The output of our worm reducer is a hollow shaft that carries a separate bronze gear ring. Take the ring's mid-plane as zero. The ring is 16 wide with a 38 H7 bore and a 6 mm keyway reaching 21.8 from the axis. Bearings of 30x55x13 start at 16.5 on each side, and 30 mm lip seals run between 31.5 and 38.5. The customer's 18 mm shaft goes right through, 78 long overall, with a 6 mm key and 20.8 across bore and keyway. Torque is 40 N·m at 140 rpm, both ways, with 520 N of thrust from the ring either way and up to 1,200 N of side pull at one end. It all runs in oil at up to about 95 °C, where bronze loosens its grip. Yearly need: 20,000.

Turning this from 45 mm steel bar would start with 124 cm³ to leave about 50, so I sand cast it in grey iron, stepped close to the final diameters, then turn, broach, mill and grind it.

The ring's seat is 38.06 mm, a shrink fit. Because that weakens when hot, a 6 mm keyseat backs it up. It lies opposite the bore's keyway, which leaves 6 mm of iron under it. A 43 mm flange takes thrust one way, and a groove for a 38 mm circlip the other.

The weakest section is the relief beside a bearing journal, 29.5 mm outside with the keyway inside. Even if the bore were as wide as the keyway's corners all round, 24.4 mm, 40 N·m would give only 15 MPa of shear.

The bore is finished to 18 H7 over 23 mm at each end and relieved to 19 between. The seal tracks are 29.9 mm, so the bearings pass them without scratching.

CAD program (FreeCAD, mm):

```python
"""Wheel hub."""

import FreeCAD as App
import Part
from FreeCAD import Vector

SPIGOT_X = 39
WHEEL_BEARING = (30, 55, 13)  # 6006
OUTPUT_SEAL = (30, 40, 7)
BEARING_X = 16.5
RING_PLAY = 0.1
TIGHT = 0.01
TRACK_UNDER = 0.1  # the seal tracks (h11) are thinner than the journals, so that the bearings pass without scoring them
HUB_JOURNAL = WHEEL_BEARING[0] + TIGHT  # k6
HUB_TRACK = OUTPUT_SEAL[0] - TRACK_UNDER
TRACK_X = BEARING_X + WHEEL_BEARING[2]
UNDERCUT_W, UNDERCUT = 2, 0.25
SEAL_RAMP = 1.5
KEY_GRIP = 0.02
HUB_BORE, KEYWAY_W, KEYWAY_TO = 18, 6, 11.8  # DIN 6885
LAND, HUB_RELIEF, HUB_SHOULDER = 23, 19, 36
RIM_W = 16
RIM_BORE = 38
RIM_SEAT, FLANGE_D, FLANGE_T = RIM_BORE + 0.06, 43, 5  # shrink fit H7/u6 against a flange
RIM_RING = (36, 1.75)  # DIN 471 for a shaft of 38, as the bronze grips less when hot
WHEEL_KEY_W = 6
WHEEL_KEY_L = 14
WHEEL_KEYSEAT = 3.5
EDGE = 0.5
WHEEL_KEY_FLOOR = WHEEL_KEYSEAT - RIM_BORE / 2


def turned(profile):
    """A profile of (radius, height) revolved about the Z axis."""
    points = [Vector(r, 0, z) for r, z in profile]
    face = Part.Face(Part.makePolygon(points + points[:1]))
    return face.revolve(Vector(0, 0, 0), Vector(0, 0, 1), 360)


def mirrored(half):
    return half + [(r, -z) for r, z in reversed(half) if z]


def undercut(r, shoulder):
    """Profile of the grinding relief between a shoulder and its journal."""
    return [(r - UNDERCUT, shoulder), (r - UNDERCUT, shoulder + UNDERCUT_W), (r, shoulder + UNDERCUT_W)]


def seal_track(journal, track, start, end):
    """Profile from the end of a journal along the seal's track to its lead-in."""
    return [(journal / 2, start), (track / 2, start + EDGE), (track / 2, end - SEAL_RAMP), (track / 2 - EDGE, end)]


def slot(length, width, x):
    """Face of a round-ended slot along Z, in the plane at x."""
    w, s = width / 2, (length - width) / 2
    a, b, c, d = Vector(x, -w, -s), Vector(x, -w, s), Vector(x, w, s), Vector(x, w, -s)
    return Part.Face(Part.Wire([
        Part.LineSegment(a, b).toShape(),
        Part.Arc(b, Vector(x, 0, length / 2), c).toShape(),
        Part.LineSegment(c, d).toShape(),
        Part.Arc(d, Vector(x, 0, -length / 2), a).toShape(),
    ]))


bore, land, face, back = HUB_BORE / 2, SPIGOT_X - LAND, RIM_W / 2, RIM_W / 2 + FLANGE_T
end = [(HUB_SHOULDER / 2, back), (HUB_SHOULDER / 2, BEARING_X), *undercut(HUB_JOURNAL / 2, BEARING_X),
       *seal_track(HUB_JOURNAL, HUB_TRACK, TRACK_X, SPIGOT_X), (0, SPIGOT_X)]
r, groove, wall = RIM_SEAT / 2, RIM_RING[0] / 2, face + RIM_RING[1] + RING_PLAY
seat = [(FLANGE_D / 2, -back), (FLANGE_D / 2, -face), *undercut(r, -face), (r, face), (groove, face), (groove, wall), (r, wall), (r, back - EDGE), (r - EDGE, back)]
hub = turned([*[(r, -x) for r, x in reversed(end)], *seat, *end])
hub = hub.cut(turned(mirrored([(0, SPIGOT_X), (bore + EDGE, SPIGOT_X), (bore, SPIGOT_X - EDGE), (bore, land), (HUB_RELIEF / 2, land - SEAL_RAMP)])))
hub = hub.cut(Part.makeBox(KEYWAY_TO, KEYWAY_W, 2 * SPIGOT_X, Vector(0, -KEYWAY_W / 2, -SPIGOT_X)))
hub = hub.cut(slot(WHEEL_KEY_L, WHEEL_KEY_W - KEY_GRIP, WHEEL_KEY_FLOOR).extrude(Vector(-WHEEL_KEY_W, 0, 0)))

result = hub
Part.show(result)
```
